Liquid refrigerant leaves a ten-layer refrigerator condenser through this tube, which also forms the last layer. With x across the layers from the block's middle, y rearward and z up from the base, it starts at (89.3, 53.5, 12), along y, brazed to the previous layer's 4.76 mm tube in a sleeve that covers 5 mm of it. The layer stands at x = 112.8 and leans 1° outward at the top. Fin wires cross it squarely over y = ±54, from z = 12 to 188, and stand 3.7 mm proud of its mid-plane. Spacer wires rest on passes at z = 122 and 144 at y = 56.5, and at z = 56 and 78 at y = -56.5. A 3/16 inch brazing socket takes the far end at (131, 24, 111), reached from the rear. The compartment's walls are at x = 150 and y = -95. Proof pressure is 25 bar; 200,000 are needed a year.

The joint lies 22 mm to the side of this layer's bottom pass, so a half turn of 11 mm radius joins them. The spacer wires set the same 22 mm between passes, and one former bends the whole tube. It is mild steel, 4.76 mm with a 0.7 mm wall, stressed to 8.5 MPa at proof.

Refrigerant climbs nine passes and leaves at the top front. The tail drops in front of the layer at y = -81, then turns rearward at z = 111, midway between two passes. Its last 95 mm is straight, which gives the fitter ample length for the socket; the end stays unpainted.

Keeping the tail close to the block saves width but leaves little air: 3.2 mm to a return bend and 3.7 mm to the fins. The bent tail therefore has to be checked in a gauge.

The model, in CadQuery:

```python
"""Outlet tube."""

from math import radians, sin, tan
import cadquery as cq

TUBE_D = 4.76
TUBE_WALL = 0.7
BEND_R = 11
PASS_L = 120
PASS_PITCH = 2 * BEND_R  # as wide as a crossover
PASSES = 9
LAYERS = 10
LAYER_H = (PASSES - 1) * PASS_PITCH
LEAN = 1  # degrees; each gap opens away from its crossover
LAYER_PITCH = PASS_PITCH + LAYER_H * sin(radians(LEAN))
FIN_PITCHES = [7] * 2 + [9] * 6 + [7] * 3 + [9] * 2  # front to back; wide where the mounts sit
JOINT_Y = sum(FIN_PITCHES) / 2  # at a layer's open corner, where the last pair of fins stops one pass short
CROSSOVER_LEG = 7.5  # straight and round for the bender's clamp and the sleeve
MOUNT_W = 24
BOTTOM_Z = MOUNT_W / 2
TAIL_Y = -81
OUTLET_Z = BOTTOM_Z + 4.5 * PASS_PITCH
OUTLET_TAIL = [(120, TAIL_Y, OUTLET_Z), (131, 24, OUTLET_Z)]


def layer_place(layer):
    """Origin in the middle of a layer, x square to it, z up along its fins."""
    x = (layer - (LAYERS - 1) / 2) * LAYER_PITCH
    return cq.Location((x, 0, BOTTOM_Z + LAYER_H / 2), (0, 1, 0), LEAN if layer % 2 else -LEAN)


def tube_place(layer):
    """Every second tube is upside down, so the circuit runs down the first layer, up the second, and so on."""
    return layer_place(layer) * cq.Location((0, 0, 0), (1, 0, 0), 180 * (layer % 2))


def joint_place(layer):
    """Where a layer's plain end meets the crossover of the next."""
    return tube_place(layer) * cq.Location((0, JOINT_Y, -LAYER_H / 2))


def own(place):
    """A place's position about the middle of the last layer's tube."""
    return cq.Vector((tube_place(LAYERS - 1).inverse * place).toTuple()[0])


def tube_path(joint):
    """The last layer about its own middle, in the direction of flow: crossover, passes, tail."""
    leg_end = joint - cq.Vector(0, CROSSOVER_LEG, 0)
    start = cq.Vector(0, -JOINT_Y - CROSSOVER_LEG, LAYER_H / 2)
    edges = [
        cq.Edge.makeLine(joint, leg_end),
        cq.Edge.makeTangentArc(leg_end, cq.Vector(0, -1, 0), start),
    ]

    for n in range(PASSES - 1):
        half = cq.Vector(0, (-1) ** n * PASS_L / 2, 0)
        end = cq.Vector(0, 0, LAYER_H / 2 - n * PASS_PITCH) + half
        lower = end - cq.Vector(0, 0, PASS_PITCH)
        edges += [cq.Edge.makeLine(start, end), cq.Edge.makeTangentArc(end, half, lower)]
        start = lower

    # last pass and tail, with a bend at each corner
    tail = [cq.Vector(0, -TAIL_Y, -LAYER_H / 2), *(own(cq.Location(p)) for p in OUTLET_TAIL)]
    for corner, after in zip(tail, tail[1:]):
        incoming = (corner - start).normalized()
        outgoing = (after - corner).normalized()
        setback = BEND_R * tan(incoming.getAngle(outgoing) / 2)
        bend_start = corner - incoming * setback
        bend_end = corner + outgoing * setback
        edges += [
            cq.Edge.makeLine(start, bend_start),
            cq.Edge.makeTangentArc(bend_start, incoming, bend_end),
        ]
        start = bend_end
    edges.append(cq.Edge.makeLine(start, tail[-1]))
    return cq.Wire.assembleEdges(edges)


joint = own(joint_place(LAYERS - 2))
path = tube_path(joint)
d = TUBE_D
wall = TUBE_WALL

result = (
    cq.Workplane("XZ", origin=joint.toTuple())
    .circle(d / 2)
    .circle(d / 2 - wall)
    .sweep(path)
)
```
